Several tubes of a panel gripper meet in one horizontal hub. Lay the datum at its boom end, which is welded to a 60 mm square end cap, and measure along the hub.

At 30 mm a vertical 32 mm mast joins it. At 95 mm a 32 mm handle stem leaves toward the operator, sloping 6 degrees down. At 190 mm a 60 mm square post stands on top and carries everything. At 203 mm a 25 mm arm meets the operator's side. A second cap is welded over the far end. The boom bends the hub with about 0.3 kN m at the mast, and both mast and stem bring bending of their own. All joints are welded, then painted. We build 40 a year.

A tube that is only butted against a wall bends that wall. So the mast and the stem each go right through the hub and are welded at both walls, where their bending becomes a pair of forces 60 mm apart. That wants flat, parallel walls: 60 x 60 x 3 square tube in S355, sawn and drilled.

The through holes are 32.3 mm, a slip fit for 32 mm tube. The stem's pair is drilled at its 6 degree slope. The mast's holes leave the weakest section, about 6.5 cm3, where 0.3 kN m gives 46 MPa. Along the hub, 33 mm remain between the two tubes.

The hub is 250 mm long, which ends it 30 mm beyond the post, with room for the weld. Two 6 mm holes, under the post and behind the arm, vent the hub into those tubes during welding.

The model, in build123d:

```python
"""Hub tube. It runs along z from its boom end, with y up and the operator toward -x.

HUB_ENDS and the places named _X count from a point 230 mm along the hub from that end.
"""

import math
from build123d import *

VENT = 6
HUB = 60
HUB_WALL = 3
HUB_ENDS = (-360, 20)
HUB_CAP_T = 5
SOCKET_L = 125
WELD_PLAY = 0.3
POST_X = -40
BIG = 32
MAST_X = -200
HUB_ARM_X = -27
STEM_X = -135
STEM_SLOPE = 6
UP = (Align.CENTER, Align.CENTER, Align.MIN)
X = (1, 0, 0)
MY = (0, -1, 0)


def sin(degrees):
    return math.sin(math.radians(degrees))


def cos(degrees):
    return math.cos(math.radians(degrees))


def tan(degrees):
    return math.tan(math.radians(degrees))


def spot(origin, way, x=None):
    """A place at origin with its z along way."""
    return Location(Plane(origin, x_dir=x, z_dir=way))


def box_section(w, h, wall):
    with BuildSketch() as sketch:
        RectangleRounded(w, h, 2 * wall)
        RectangleRounded(w - 2 * wall, h - 2 * wall, wall, mode=Mode.SUBTRACT)
    return sketch.sketch


def drilled(at, along, d, through):
    return {"at": at, "along": along, "d": d, "depth": through + 1}


def cut_holes(holes):
    """Cuts the holes into the piece that is being built."""
    for hole in holes:
        d, tip = hole["d"], hole["d"] / 2 / tan(59)
        with Locations(spot(hole["at"], hole["along"])):
            Cylinder(hole.get("ream", d) / 2, hole["depth"], align=UP, mode=Mode.SUBTRACT)
            if "tap" in hole:
                Cylinder(hole["tap"] / 2, hole["tap_depth"], align=UP, mode=Mode.SUBTRACT)
            if "countersink" in hole:
                Cone(hole["countersink"] / 2, 0, hole["countersink"] / 2, align=UP, mode=Mode.SUBTRACT)
            with Locations((0, 0, hole["depth"])):
                Cone(d / 2, 0, tip, align=UP, mode=Mode.SUBTRACT)


HUB_FROM = HUB_ENDS[0] + SOCKET_L + HUB_CAP_T
HUB_L = HUB_ENDS[1] - HUB_FROM
HUB_HOLES = [drilled((0, HUB / 2, POST_X - HUB_FROM), MY, VENT, HUB_WALL), drilled((-HUB / 2, 0, HUB_ARM_X - HUB_FROM), X, VENT, HUB_WALL),
             drilled((0, HUB / 2, MAST_X - HUB_FROM), MY, BIG + WELD_PLAY, HUB),
             drilled((-HUB / 2 - 2 * cos(STEM_SLOPE), -2 * sin(STEM_SLOPE), STEM_X - HUB_FROM), (cos(STEM_SLOPE), sin(STEM_SLOPE), 0), BIG + WELD_PLAY, HUB + 4)]
section = box_section(HUB, HUB, HUB_WALL)
length = HUB_L
holes = HUB_HOLES

with BuildPart() as tube:
    extrude(section, amount=length)
    cut_holes(holes)

result = tube.part
```
